One side of a robot's wrist has a long opening through which fitters reach wires and plugs. It needs a lid.

Origin: the centre of the larger end, on the wrist's machined face; x forward.
- Outline of the face: end radii 77 mm in front and 65 mm at the rear, 211 mm apart, with straight sides. The rim round the opening is 12 mm wide.
- Six M4 threads at (71, 0), (0, ±71), (−211, ±59) and (−270, 0).
- A flat rubber seal between the parts is 1 mm thick, and 0.8 mm when closed.
- Inside, a bracket swings with the wrist and stands 1.8 mm out of the face. Keep 3 mm clear of it.
- Outside, stay within 15 mm of the face, with nothing to snag on.
- Dust, coolant and knocks from workpieces.
- 500 a year.

The lid must be hollow over the bracket, flat on its rim and stiff between screws that are over 200 mm apart. A cast dish gives the first two in one piece, and the third with one more screw in each long side; at 500 a year a sand pattern suits it, and only the joint face needs milling.

It is A356, 10 mm high. The hollow is 5.8 mm deep, which leaves 4.8 mm above the bracket's tip once the seal is counted, and a 4.2 mm wall against knocks. The rim is 13 mm wide and stands the full height, but the wrist's six threads alone would not press it evenly on the seal. To squeeze the rubber by 0.2 mm takes about 8 N per mm of rim (3.5 MPa × 0.2 × 11.5 mm), and under that load on both sides the lid (I = 4300 mm⁴) would bow 0.27 mm over the 211 mm between the side screws, even if it is held level at them. The rubber's push fades as the lid lifts, so it would settle at about half of that, 0.13 mm, and only 0.07 mm of the squeeze would be left at the middle of the long sides. Coolant could then get in there. So the lid has two more screws, eight in all, at (−105.5, ±65); with the span halved, the bow falls to 0.02 mm. The wrist's designer is asked for two more M4 threads there, as deep as the other six, and the seal's designer for two 4.5 mm holes to match.

The screws sit in 8 mm counterbores, 5 mm deep, so their heads lie below the surface. The outer edge is rounded 3.5 mm, and the sides have 1.5° of draft to leave the sand. With the seal it stands 10.8 mm off the wrist. Paint protects it from coolant.

CAD program (FreeCAD, mm):

```python
"""Right cover. z = 0 is its joint face, 0.8 mm outside the wrist's machined face; z points outward."""

import math
import FreeCAD as App
import Part
from FreeCAD import Vector

CLEAR = {3: 3.4, 4: 4.5, 5: 5.5, 6: 6.6, 8: 9, 10: 11, 12: 13.5}
SINK = {3: 6.5, 4: 8, 5: 10, 6: 11, 8: 14.5, 10: 17.5, 12: 20}
DRAFT = 1.5
CHEEK_LONG = 211
RIGHT_OVAL = (77, 65)
OVAL_RIM = 12
COVER_THICK, COVER_DISH = 10, 6


def polar(radius, angle):
    return radius * math.cos(math.radians(angle)), radius * math.sin(math.radians(angle))


def oval_screws(oval):
    front, back = (r - OVAL_RIM / 2 for r in oval)
    middle, side = -CHEEK_LONG / 2, (front + back) / 2  # a screw halves each long side, so that the rim presses evenly on the seal
    return (front, 0), (0, front), (middle, side), (-CHEEK_LONG, back), (-CHEEK_LONG - back, 0), (-CHEEK_LONG, -back), (middle, -side), (0, -front)


def oval(radii, inset=0, z=0, long=CHEEK_LONG):
    front, back = (r - inset for r in radii)
    lean = math.degrees(math.asin((front - back) / long))
    (x1, y1), (x2, y2) = polar(front, 90 + lean), polar(back, 90 + lean)
    a, b = Vector(x1, -y1, z), Vector(x1, y1, z)
    c, d = Vector(x2 - long, y2, z), Vector(x2 - long, -y2, z)
    return Part.Wire([
        Part.Arc(a, Vector(front, 0, z), b).toShape(),
        Part.LineSegment(b, c).toShape(),
        Part.Arc(c, Vector(-long - back, 0, z), d).toShape(),
        Part.LineSegment(d, a).toShape(),
    ])


def raised(radii, inset, start, end, draft=DRAFT):
    """An oval that rises or falls from one height to another, with draft."""
    shrink = abs(end - start) * math.tan(math.radians(draft))
    sections = [(start, inset), (end, inset + shrink)]
    return Part.makeLoft([oval(radii, i, z) for z, i in sorted(sections)], True, True)


def level(edges, z):
    """The edges that lie wholly at one z."""
    return [e for e in edges if abs(e.CenterOfMass.z - z) < 0.01]


def rounded_block(radii, inset, low, high, edge):
    block = raised(radii, inset, low, high)
    return block.makeFillet(edge, level(block.Edges, high))


def cover_skin(radii):
    upper = rounded_block(radii, 0, COVER_DISH, COVER_THICK, 3.5)
    lower = raised(radii, 0, COVER_DISH, 0)
    skin = upper.fuse(lower).removeSplitter()
    return skin.cut(rounded_block(radii, OVAL_RIM + 1, -3, COVER_DISH - 0.2, 3))


def clear(points, d, sink):
    """Clearance holes, with their counterbores."""
    holes = []
    for x, y in points:
        holes.append(Part.makeCylinder(CLEAR[d] / 2, COVER_THICK + 2, Vector(x, y, -1)))
        holes.append(Part.makeCylinder(SINK[d] / 2, sink + 1, Vector(x, y, COVER_THICK - sink)))
    return holes


cover = cover_skin(RIGHT_OVAL)
for hole in clear(oval_screws(RIGHT_OVAL), 4, COVER_THICK - 5):
    cover = cover.cut(hole)

result = cover
Part.show(result)
```
